Design the nut that squeezes a PTFE packing round the 8 mm stem of a garden valve. With the neck's rim as zero, the neck has a male M18 × 0.75 thread from the rim down to 4.9 mm below it, and a shoulder at 5.8 mm below that the nut must not reach. The packing stands on the rim: 17.3 mm across up to 2.0 mm high, then coned to 10.5 mm across at 3.7 mm. It crushes by 0.2 mm when first tightened and wears later. A handwheel hub passes 15.8 mm above the rim. The owner tightens the nut with a spanner to about 6 N m, and the stem can push up on the packing with 1.8 kN. It is used outdoors, in sun and rain, at 50,000 a year.

At this volume the hexagon and domed top are best hot forged in brass, leaving the open face and the inside to be turned.

The hexagon is 22 mm across flats with 1.5 degrees of draft, which leaves 2.0 mm of wall behind the thread at the open face and 1.86 mm at the thread's inner end. A cone inside matches the packing and drives it onto the stem. The roof is 1.7 mm thick at the 8.5 mm hole, which clears the stem by 0.25 mm a side.

The nut starts with 4.0 mm of its thread on the neck. After the first 0.2 mm of crush it has 0.7 mm of neck thread left to follow wear. Its own thread is 5.2 mm deep, so the step inside stays clear of the rim. The nut is 9.4 mm high and ends about 10 mm below the hub.

The part in FreeCAD (millimetres):

```python
"""Packing nut; z = 0 is its open face, which starts 4.0 mm below the neck's rim."""

from math import cos, pi, radians, sin, sqrt, tan
import FreeCAD as App
import Part
from FreeCAD import Vector

GLAND_D = 18
CAP_AF, CAP_HEX_H, CAP_H, CAP_HOLE, CAP_DRAFT, CAP_BEVEL, CAP_DOME_R = 22, 5.8, 9.4, 8.5, 1.5, 0.7, 45
CAP_THREAD_L, CAP_BORE, CAP_BORE_L, CAP_CONE_D, CAP_CONE_TOP = 5.2, 17.3, 6, 10.5, 7.7

AXIS = Vector(0, 0, 1)


def outline(points):
    """A half section of (radius, height) points."""
    corners = [Vector(r, 0, z) for r, z in points]
    return Part.Face(Part.makePolygon(corners + corners[:1]))


def hexagon_points(across_flats, z):
    """The corners of a hexagon with two flats square to x."""
    radius = across_flats / 2 / cos(radians(30))
    return [Vector(radius * cos(a), radius * sin(a), z) for a in [pi / 6 + i * pi / 3 for i in range(6)]]


def cap_blank():
    """The outside of the packing nut: a hexagon under a shallow dome."""
    corner, hole = CAP_AF / 2 / cos(radians(30)), CAP_HOLE / 2

    bottom = hexagon_points(CAP_AF, 0)
    top = hexagon_points(CAP_AF - 2 * CAP_H * tan(radians(CAP_DRAFT)), CAP_H)
    loops = [bottom[::-1], top]
    for i in range(6):
        j = (i + 1) % 6
        loops.append([bottom[i], bottom[j], top[j], top[i]])
    faces = [Part.Face(Part.makePolygon(loop + loop[:1])) for loop in loops]
    hexagon = Part.makeSolid(Part.makeShell(faces))

    start, end = Vector(hole, 0, CAP_H), Vector(corner, 0, CAP_HEX_H)
    chord = end - start
    sagitta = CAP_DOME_R - sqrt(CAP_DOME_R ** 2 - (chord.Length / 2) ** 2)
    outward = Vector(-chord.z, 0, chord.x).normalize()
    middle = (start + end) * 0.5 + outward * sagitta
    arc = Part.Arc(start, middle, end).toShape()
    # the skirt flares out to stay clear of the hexagon
    rest = Part.makePolygon([end, Vector(corner + 1, 0, 0), Vector(0, 0, 0), Vector(0, 0, CAP_H), start])
    dome = Part.Face(Part.Wire([arc] + rest.Edges)).revolve(Vector(0, 0, 0), AXIS, 360)
    return hexagon.common(dome)


gland, bore, hole, flat = GLAND_D / 2, CAP_BORE / 2, CAP_HOLE / 2, CAP_AF / 2

# thread, and the cone that drives the packing inward
inside = outline([(0, 0), (gland, 0), (gland, CAP_THREAD_L), (bore, CAP_THREAD_L), (bore, CAP_BORE_L), (CAP_CONE_D / 2, CAP_CONE_TOP),
                  (hole, CAP_CONE_TOP), (hole, CAP_H), (0, CAP_H)]).revolve(Vector(0, 0, 0), AXIS, 360)
bevel = outline([(flat + 0.1, 0), (flat + 2, 0), (flat + 2, CAP_BEVEL)]).revolve(Vector(0, 0, 0), AXIS, 360)  # breaks the corners

result = cap_blank().cut(inside).cut(bevel)
Part.show(result)
```
